Design the shaft of a servo motor that peaks at 32 N m and 6,000 rpm, with a belt pull of 600 N at the middle of its end. Measured back from the mounting face it carries: the customer's 19 mm k6 end, from -40 to 0, with a 6 × 6 × 32 key and M6 centre thread; a 24 mm lip seal at 1.5 to 8.5; a 25 × 15 bearing at 12; a stack of rotor sheets with 30 mm bore and a 6 × 6 × 90 key at 35.5 to 125.5, between two 4 mm plates; a 25 mm brake hub at 145.5 to 160.5, with an 8 × 7 × 12 key, a circlip and 10 N m; a 20 × 14 bearing at 186, with a 0.5 shim and circlip; and a resolver of 12 mm bore, 24 mm long, at 205, clamped by an M4 screw. The volume is 12,000 a year.

Everything is pushed on from the two ends, so the diameters fall away from one 33 mm collar between front bearing and rotor: 25, 24 and 19 mm forward; 30, 29, 25, 20 and 12 mm rearward. Most steps are also shoulders for a neighbour.

C45 is strong enough and its seal track can be hardened. The weakest section is the keyway in the 19 mm end, where a 15.5 mm core is left: 44 MPa in shear from 32 N m and 26 MPa in bending from the belt, about 80 MPa combined.

The shaft is turned from both ends, then its seats are ground between centres. Bearing seats are k5; the rotor seat is 30.04 mm, for a press fit. The three keyways lie in one line, so they are milled in one clamping.

The tail stops at 225 mm, short of the resolver's rear face, so that a cap can clamp the resolver and not the shaft.

CAD program (CadQuery, mm):

```python
"""Shaft."""

import cadquery as cq
from math import radians, tan

END_D, END_L, END_TAP, END_TAP_L, CENTRE_RIM = 19, 40, 6, 16, 0.7
END_KEY, END_KEYWAY, END_KEY_AT = (32, 6, 6), 3.5, -20  # length, width, height
LEAD_IN = 0.5
PITCH = {3: 0.5, 4: 0.7, 5: 0.8, 6: 1}
CORE = {d: d - pitch for d, pitch in PITCH.items()}
RUN_OUT = 2.5  # drilled past each blind thread
SEAL = (24, 40, 7)
FRONT_BEARING, FRONT_BEARING_AT = (25, 33.6, 52, 15), 12  # 6205: bore, inner ring, outside, width
STACK_L = 90
STACK_AT = 35.5
STACK_END = STACK_AT + STACK_L
CORE_SEAT = 30
CORE_GRIP = 0.04
CORE_KEY = (STACK_L, 6, 6)
CORE_KEYWAY = 3.5
PLATE_T = 4
COLLAR_D, NECK_D, BEARING_GRIP, KEY_GRIP = 33, 29, 0.01, 0.02  # seats k5, keyways P9
BRAKE_SEAT = 25
BRAKE_HUB_AT = 145.5
BRAKE_HUB_L = 15
HUB_KEY, HUB_KEYWAY = (12, 8, 7), 4  # DIN 6885 A
HUB_KEY_AT = BRAKE_HUB_AT + BRAKE_HUB_L / 2
REAR_BEARING, REAR_BEARING_AT = (20, 28.6, 47, 14), 186  # 6204
SHIM_AT, SHIM_T = REAR_BEARING_AT + REAR_BEARING[3], 0.5  # picked in steps of 0.1, to take up the inner ring's end play
CLIP_AT = SHIM_AT + SHIM_T
HUB_CLIP = (23.9, 30, 1.2, 4.4)
TAIL_CLIP = (19, 24.2, 1.2, 4)
CLIP_PLAY = 0.1
CLIP_GROOVE_AT = CLIP_AT - CLIP_PLAY  # the rear bearing's clip bears on its groove's rear flank
RESOLVER_AT = 205
TAIL_D, TAIL_L, TAIL_TAP, TAIL_TAP_L = 12, 20, 4, 12


def slope(length, angle):
    return length * tan(radians(angle))


def tapped(d, length):
    """Section of a blind tapped hole, with its centre, that runs from z = 0 downward."""
    r, depth = CORE[d] / 2, length + RUN_OUT
    return [(0, 0), (d / 2 + CENTRE_RIM, 0), (d / 2, -slope(CENTRE_RIM, 60)), (d / 2, -length),
            (r, -length), (r, -depth), (0, -depth - slope(r, 20))]


def tap(d, length, z, way=1):
    """A blind tapped hole in the end at z, which faces toward the rear (1) or the front (-1)."""
    plane = cq.Plane(origin=(0, 0, z), xDir=(1, 0, 0), normal=(0, -way, 0))
    return cq.Workplane(plane).polyline(tapped(d, length)).close().revolve(360, (0, 0, 0), (0, 1, 0))


def clip_groove(r, floor, z, width):
    return [(r, z), (floor, z), (floor, z + width + CLIP_PLAY), (r, z + width + CLIP_PLAY)]


def step_up(d, z):
    """The lead-in of a seat of diameter d that begins at z."""
    return [(d / 2 - LEAD_IN, z), (d / 2, z + LEAD_IN)]


def step_down(d, z):
    return [(d / 2, z - LEAD_IN), (d / 2 - LEAD_IN, z)]


SHAFT_END = RESOLVER_AT + TAIL_L
FRONT_SEAT, REAR_SEAT = FRONT_BEARING[0] + BEARING_GRIP, REAR_BEARING[0] + BEARING_GRIP
COLLAR_AT, CORE_AT, CORE_END = FRONT_BEARING_AT + FRONT_BEARING[3], STACK_AT - PLATE_T, STACK_END + PLATE_T
SHAFT_FRONT = [*step_up(END_D, -END_L), (END_D / 2, 0), (SEAL[0] / 2 - LEAD_IN, 0), (SEAL[0] / 2, 1.4), (SEAL[0] / 2, FRONT_BEARING_AT - 2),
               (FRONT_SEAT / 2, FRONT_BEARING_AT - 1), (FRONT_SEAT / 2, COLLAR_AT), *step_up(COLLAR_D, COLLAR_AT)]
SHAFT_REAR = [*step_down(COLLAR_D, CORE_AT), ((CORE_SEAT + CORE_GRIP) / 2, CORE_AT), ((CORE_SEAT + CORE_GRIP) / 2, CORE_END + 0.5), (NECK_D / 2, CORE_END + 2.5),
              *step_down(NECK_D, BRAKE_HUB_AT), (BRAKE_SEAT / 2, BRAKE_HUB_AT), *clip_groove(BRAKE_SEAT / 2, HUB_CLIP[0] / 2, BRAKE_HUB_AT + BRAKE_HUB_L, HUB_CLIP[2]),
              *step_down(BRAKE_SEAT, REAR_BEARING_AT), (REAR_SEAT / 2, REAR_BEARING_AT), *clip_groove(REAR_SEAT / 2, TAIL_CLIP[0] / 2, CLIP_GROOVE_AT, TAIL_CLIP[2]),
              *step_down(REAR_SEAT, RESOLVER_AT), (TAIL_D / 2, RESOLVER_AT), *step_down(TAIL_D, SHAFT_END)]
KEYWAYS = [(END_KEY, END_KEY_AT, END_D / 2 - END_KEYWAY), (CORE_KEY, STACK_AT + STACK_L / 2, CORE_SEAT / 2 - CORE_KEYWAY), (HUB_KEY, HUB_KEY_AT, BRAKE_SEAT / 2 - HUB_KEYWAY)]


def keyway_floor(at, height):
    return cq.Plane(origin=(0, height, at), xDir=(0, 0, 1), normal=(0, 1, 0))


def make_shaft():
    shaft = (
        cq.Workplane("XZ")
        .polyline([(0, -END_L), *SHAFT_FRONT, *SHAFT_REAR, (0, SHAFT_END)])
        .close()
        .revolve(360, (0, 0, 0), (0, 1, 0))
    )
    for (length, width, height), at, floor in KEYWAYS:
        shaft = shaft.cut(cq.Workplane(keyway_floor(at, floor)).slot2D(length, width - KEY_GRIP).extrude(height))
    return shaft.cut(tap(END_TAP, END_TAP_L, -END_L, -1)).cut(tap(TAIL_TAP, TAIL_TAP_L, SHAFT_END))


result = make_shaft()
```
